A small cover on a motor's drive is taken off to set address switches. This part seals it, and should hold the cover's lid and frame together so that nothing drops into the machine. Heights are from the bottom of its seat; all outlines are slots with round ends.

- Seat in the case: 33.9 x 9.6 mm at the bottom, 1.2 deep, with a window of 27.9 x 3.6 through its floor.
- Metal frame, 1.5 mm thick, screwed flat on the case over the seat; its opening is 31.9 x 7.6 mm.
- Rigid lid in the middle: 29.5 x 5.2 mm outside, slightly wider inside, from 0 to 2.8 mm up.
- IP65, air to 40 °C on a warm case; removed now and then by hand.
- One in each motor, 2,500 a year.

The part has to seal against three neighbours and grip two of them, so it is a soft ring with a foot, pressed in silicone, which keeps its spring on a warm case.

The foot is 33.5 x 9.2 mm and 1.5 thick. In a seat 1.2 mm deep the frame should squeeze it by a fifth, then meet the case and stop. The foot reaches 0.8 mm under the frame all round, so it cannot be pulled out through the opening.

Above it a collar of 32.3 x 8 mm is 0.2 mm a side larger than the frame's opening and stays in it by its own grip. Its hole is 28.7 x 4.4 mm, 0.4 mm a side smaller than the lid, which is pushed in from below. Frame, seal and lid so come off as one.

In the foot, over the lowest 1.5 mm, the hole is 30.3 x 6 mm and clears the lid. If it were as narrow there as in the collar, the lid would spread the foot's long sides by 0.4 mm each, to 10 mm across, where the seat has 9.6. The foot's section of 2.4 x 1.5 = 3.6 mm² would then have only 2.2 x 1.2 = 2.6 mm² between lid and seat wall, so the frame might stay off the case and the cover leak. With the wider hole the section is 1.6 x 1.5 = 2.4 mm², which fits, and the collar above it still grips the lid, from 1.5 to 2.8 mm up.

The collar is 3.6 mm high and stands 0.8 mm above the lid.

The part in FreeCAD (millimetres):

```python
"""Switch seal. The frame presses its foot into the deck; its collar is tight in the frame and on the lid, so the three come off as one cover."""

import FreeCAD as App
import Part
from FreeCAD import Vector

GREEN_L = 33.5
GREEN_W = 9.2
GREEN_BAND = 2.4
GREEN_T = 1.5
GREEN_H = 3.6
GREEN_LEDGE = 0.6
GREEN_FOOT_BAND = 1.6  # narrower than the collar's band, so that the lid doesn't spread the foot in its seat


def switch_slot(inset, height):
    r = GREEN_W / 2 - inset
    y = (GREEN_L - GREEN_W) / 2
    slot = Part.Wire([
        Part.LineSegment(Vector(r, -y, 0), Vector(r, y, 0)).toShape(),
        Part.Arc(Vector(r, y, 0), Vector(0, y + r, 0), Vector(-r, y, 0)).toShape(),
        Part.LineSegment(Vector(-r, y, 0), Vector(-r, -y, 0)).toShape(),
        Part.Arc(Vector(-r, -y, 0), Vector(0, -y - r, 0), Vector(r, -y, 0)).toShape(),
    ])
    return Part.Face(slot).extrude(Vector(0, 0, height))


seal = switch_slot(0, GREEN_T)
seal = seal.fuse(switch_slot(GREEN_LEDGE, GREEN_H)).removeSplitter()
seal = seal.cut(switch_slot(GREEN_BAND, GREEN_H))
seal = seal.cut(switch_slot(GREEN_FOOT_BAND, GREEN_T))

result = seal.removeSplitter()
Part.show(result)
```
